A camera mast hangs in a steel housing under and behind a vehicle's sensor arch. This part joins the housing to the arch's beam.

Measured backward from the beam's middle, and sideways from the centreline:

- The beam's flat underside reaches 80 mm to front and back. It has four M5 threads, 62 mm to each side, 50 mm before and 50 mm behind the middle.
- A rubber grommet in the beam, 25 mm back, has a lip 41 mm wide and 2 mm high that hangs below the surface.
- The housing is a tube of 100 x 180 mm, upright, from 10 mm before to 170 mm behind. Its top end meets the part.
- The mast, 32 mm in diameter, slides up through the part 120 mm back.
- The hanging mass is 15 kg, centred 95 mm back; allow three times its weight over steps.
- Screws are driven from below, beside the housing. Outdoors. 30 a year.

The mass hangs behind the beam's rear screws, so it tips the plate about its front edge. I put that edge 65 mm before the middle. The rear pair then pulls with 440 N × 160/115 = 612 N, about 306 N a screw, which is little for M5.

The plate is 6 mm S235, welded to the housing's top. Ahead it is 148 mm wide, so the screws stand 12 mm outside the housing's walls, where a driver reaches them. Over that 12 mm the plate bends at only about 20 MPa. Behind the screws it narrows to 112 mm and ends 6 mm past the housing, a ledge for the weld.

A 44 mm hole lets the grommet's lip hang free. Without it, the plate would sit on rubber and not on the beam. The mast has a 36 mm hole, 2 mm clear all round, so that only its own lift guides it. The screw holes are 5.5 mm. One laser cut makes the whole part.

CAD program (CadQuery, mm):

```python
"""Mast plate. y runs backward, and the beam's middle is at y = 110. The housing is welded to the face at z = 0; the upper face meets the beam."""

import cadquery as cq

MAST_Y = 230
MAST_D = 32
HOUSING_BACK = 280
MAST_PLATE_T = 6
HOUSING_SCREWS = [(u, y) for u in (-62, 62) for y in (60, 160)]
MAST_ENTRY = (0, 135)
MAST_ENTRY_D = 36
CLEAR = {3: 3.4, 4: 4.5, 5: 5.5, 6: 6.6, 8: 9, 10: 11, 12: 13.5, 16: 17.5, 20: 22}

plate = (
    cq.Workplane("XY")
    .polyline(
        [
            (-74, 45),
            (74, 45),
            (74, 180),
            (56, 180),
            (56, HOUSING_BACK + 6),
            (-56, HOUSING_BACK + 6),
            (-56, 180),
            (-74, 180),
        ]
    )
    .close()
    .extrude(MAST_PLATE_T)
)

# inner corners, then outer corners
plate = (
    plate.edges("|Z")
    .edges(cq.selectors.BoxSelector((-57, 179, -1), (57, 181, MAST_PLATE_T + 1)))
    .fillet(4)
)
plate = plate.edges("|Z and (<X or >X or >Y)").fillet(6)

plate = (
    plate.faces(">Z")
    .workplane(origin=(0, 0, 0))
    .pushPoints(HOUSING_SCREWS)
    .hole(CLEAR[5])
    .pushPoints([MAST_ENTRY])
    .hole(MAST_ENTRY_D + 8)  # room for the grommet's lip
    .pushPoints([(0, MAST_Y)])
    .hole(MAST_D + 4)
)

result = plate
```
